Three fans stand side by side at the top of a drive's air duct and blow upward. We need the shelf under them, which must send the air through the fans and not round them. x is from the middle, y back from the case's front face, z up from its lower edge.

- Duct: deck at y 163.5, back panel at y 298.5, sides 458 apart. Folds of deck and back run up the sides as far as y 184 and from y 278.
- Sides: holes 4.1 at y 205 and 257, z 555.5.
- Fans: 120 square, bore 115.6, centred at x −148, 0, 148, y 229, undersides at z 570. Under each goes a foam gasket 124 square, 4 thick, squeezed to 2.5; it presses with about 27 N.
- A wall bracket below reaches up to z 565.5.

The fans are lifted out by hand. Air to 63 °C. We build 2,000 drives a year, with one shelf each.

What matters here is that the shelf stays straight, because the foam has only 1.5 mm of squeeze to lose. Three gaskets press on it with about 3 × 27 = 81 N, by estimate, over a span of 458 mm.

Each fan gets a plain 116 mm opening, just wider than its bore, so the edge does not narrow the inlet. That leaves 7 mm of sheet in front of the openings and 11 behind. Flat strips so narrow would sag, so both long edges are folded up 15 mm.

The folds stand 0.5 mm from the deck and the back panel. The shelf can then be put in freely, and little air slips past. Its upper face lies at z 567.5, which gives the gaskets their 2.5 mm.

The end flanges, 22 mm deep, take the rivets. They run only from y 186 to 276, between the folds of deck and back.

The part is laser-cut and bent from 1.5 mm galvanised sheet, which needs no painting inside the duct.

The model, in FreeCAD:

```python
"""Fan shelf. X and Y are the brief's; Z counts from the shelf's underside, which lies at z 566 in the case."""

import math

import FreeCAD as App
import Part
from FreeCAD import Vector


def grid(xs, ys):
    return [(x, y) for y in ys for x in xs]


def pair(half):
    return (-half, half)


def row(count, pitch, middle=0):
    return [middle + (k - (count - 1) / 2) * pitch for k in range(count)]


RIVET_HOLE = 4.1
WIDTH = 465
DEPTH = 300
SHEET = 1.5
CASE_X = 230.5
INNER_X = CASE_X - SHEET
INNER_BACK = DEPTH - SHEET
LAP = 22
DECK_Y = 162
DUCT_LAP_Y = (186, 276)
DUCT_Y = (DECK_Y + SHEET + 0.5, INNER_BACK - 0.5)
FAN_X, FAN_Y, FAN_TOP = row(3, 148), 229, 608
FAN_T = 38
FANS = grid(FAN_X, [FAN_Y])
INTAKE_D = 116
FAN_SEAT = 2.5
SHELF_Z, SHELF_LIP = FAN_TOP - FAN_T - FAN_SEAT - SHEET, 15
SHELF_RIVETS = grid([205, 257], [SHELF_Z - 10.5])


def flange(side, at, limits, height, t):
    """A flange on that side of a plate lying on Z = 0, its outside at `at`; a negative height folds it down."""
    out = 1 if side[0] == "+" else -1
    up = 1 if height > 0 else -1
    start, end = limits
    tip = height if height > 0 else t + height
    # The bend has inside radius t and starts at the edge of the plate
    bend = at - out * 2 * t
    bend_z = 2 * t if height > 0 else -t

    def point(u, z):
        return Vector(u, start, z) if side[1] == "X" else Vector(start, u, z)

    def on_bend(r, angle):
        a = math.radians(angle)
        return point(bend + out * r * math.sin(a), bend_z - up * r * math.cos(a))

    outside, inside = point(at, tip), point(at - out * t, tip)
    section = Part.Wire([
        Part.Arc(on_bend(2 * t, 0), on_bend(2 * t, 45), on_bend(2 * t, 90)).toShape(),
        Part.LineSegment(on_bend(2 * t, 90), outside).toShape(),
        Part.LineSegment(outside, inside).toShape(),
        Part.LineSegment(inside, on_bend(t, 90)).toShape(),
        Part.Arc(on_bend(t, 90), on_bend(t, 45), on_bend(t, 0)).toShape(),
        Part.LineSegment(on_bend(t, 0), on_bend(2 * t, 0)).toShape(),
    ])
    along = Vector(0, 1, 0) if side[1] == "X" else Vector(1, 0, 0)
    return Part.Face(section).extrude(along * (end - start))


span = pair(INNER_X - 2 * SHEET)
y0, y1 = DUCT_Y[0] + 2 * SHEET, DUCT_Y[1] - 2 * SHEET
plate = Part.makeBox(span[1] - span[0], y1 - y0, SHEET, Vector(span[0], y0, 0))
shelf = plate.multiFuse([
    flange("-Y", DUCT_Y[0], span, SHELF_LIP, SHEET),
    flange("+Y", DUCT_Y[1], span, SHELF_LIP, SHEET),
    # The two flanges by which the shelf is riveted between the sides
    flange("-X", -INNER_X, DUCT_LAP_Y, -LAP, SHEET),
    flange("+X", INNER_X, DUCT_LAP_Y, -LAP, SHEET),
]).removeSplitter()

intakes = [Part.makeCylinder(INTAKE_D / 2, 3 * SHEET, Vector(x, y, -SHEET)) for x, y in FANS]
rivets = [
    Part.makeCylinder(RIVET_HOLE / 2, WIDTH, Vector(-WIDTH / 2, y, z - SHELF_Z), Vector(1, 0, 0))
    for y, z in SHELF_RIVETS
]
for hole in intakes + rivets:
    shelf = shelf.cut(hole)

result = shelf
Part.show(result)
```
